- One sheet of a stator tooth with its twelfth of the outer ring. Twelve stacks, each 22 mm long, make the core of a ten-pole servo motor.
- Each stack is insulated and wound by itself. Then the twelve are set together and welded along the outside.
- Datum: the motor's axis. A frame with a 56 mm bore is shrunk over the ring. The rotor is 29 mm across and needs a 0.5 mm air gap.
- Coil: 108 turns, 0.41 mm over the enamel, between 16.7 and 24.3 mm from the axis, over insulation 0.65 mm thick. Neighbouring coils stay 0.6 mm apart.
- Field: up to 375 Hz at 4,500 r/min.
- Annual need: 6,000 motors' worth.

At 375 Hz solid steel would overheat from eddy currents, so the tooth is built from 0.5 mm electrical sheet, 44 to a stack. That makes 528 a motor and over three million a year: a job for one stamping die and self-bonding strip.

The tooth is 3.8 mm wide, which leaves about 20 mm² beside it for the coil. Its flux splits two ways in the outer ring, so the ring keeps about 1.9 mm at the joints, half the tooth. The shoe at the bore spreads until 1.8 mm is left to the next one.

A round tongue of 0.39 mm radius on one side enters a 0.40 mm socket on the next tooth and lines up the ring. Corners cut by 0.3 mm outside make a groove for the weld. The outside is 56.09 mm, for 0.09 mm of shrink.

CAD program (FreeCAD, mm):

```python
"""Lamination."""

import math
import FreeCAD as App
import Part
from FreeCAD import Vector

CORE_D = 56
CORE_BORE = 30
SHEET = 0.5
CORE_SHRINK = 0.09  # the frame goes on at 180 C; half of this is left when the motor is hot
TEETH, TOOTH_W, TOOTH_FROM, TOOTH_TO, SLOT_MOUTH = 12, 3.8, 16, 25, 1.8
TONGUE_AT, TONGUE_R, TONGUE_PLAY, WELD_GROOVE = 26.8, 0.4, 0.01, 0.3  # where the teeth meet


def polar(radius, angle):
    return Vector(radius * math.cos(math.radians(angle)), radius * math.sin(math.radians(angle)), 0)


HALF_PITCH = 180 / TEETH
SLOT_SLOPE = math.tan(math.radians(HALF_PITCH))


def tooth_outline():
    """One tooth with its twelfth of the yoke. Each stack is wound by itself; then the twelve are set tongue in groove, and laser-welded outside."""
    bore = CORE_BORE / 2
    outside = (CORE_D + CORE_SHRINK) / 2
    across = SLOT_MOUTH / 2 / math.cos(math.radians(HALF_PITCH))
    tip = HALF_PITCH - math.degrees(math.asin(SLOT_MOUTH / 2 / bore))
    weld = HALF_PITCH - math.degrees(WELD_GROOVE / outside)
    right, left = 90 - HALF_PITCH, 90 + HALF_PITCH
    tongue = TONGUE_R - TONGUE_PLAY

    # from the bore along the slot to the joint with the next tooth
    side = [
        polar(bore, 90 - tip),
        Vector(TOOTH_FROM * SLOT_SLOPE - across, TOOTH_FROM, 0),
        Vector(TOOTH_W / 2, TOOTH_FROM, 0),
        Vector(TOOTH_W / 2, TOOTH_TO, 0),
        Vector(TOOTH_TO * SLOT_SLOPE, TOOTH_TO, 0),
    ]
    other = [Vector(-p.x, p.y, 0) for p in reversed(side)]

    edges = Part.makePolygon(side + [polar(TONGUE_AT - tongue, right)]).Edges
    edges.append(Part.Arc(
        polar(TONGUE_AT - tongue, right),
        polar(TONGUE_AT, right) + polar(tongue, right - 90),
        polar(TONGUE_AT + tongue, right),
    ).toShape())
    edges += Part.makePolygon([
        polar(TONGUE_AT + tongue, right),
        polar(outside - WELD_GROOVE, right),
        polar(outside, 90 - weld),
    ]).Edges
    edges.append(Part.Arc(polar(outside, 90 - weld), polar(outside, 90), polar(outside, 90 + weld)).toShape())
    edges += Part.makePolygon([
        polar(outside, 90 + weld),
        polar(outside - WELD_GROOVE, left),
        polar(TONGUE_AT + TONGUE_R, left),
    ]).Edges
    edges.append(Part.Arc(
        polar(TONGUE_AT + TONGUE_R, left),
        polar(TONGUE_AT, left) + polar(TONGUE_R, left - 90),
        polar(TONGUE_AT - TONGUE_R, left),
    ).toShape())
    edges += Part.makePolygon([polar(TONGUE_AT - TONGUE_R, left)] + other).Edges
    edges.append(Part.Arc(polar(bore, 90 + tip), polar(bore, 90), polar(bore, 90 - tip)).toShape())
    return Part.Face(Part.Wire(edges))


lamination = tooth_outline().extrude(Vector(0, 0, SHEET))

result = lamination
Part.show(result)
```
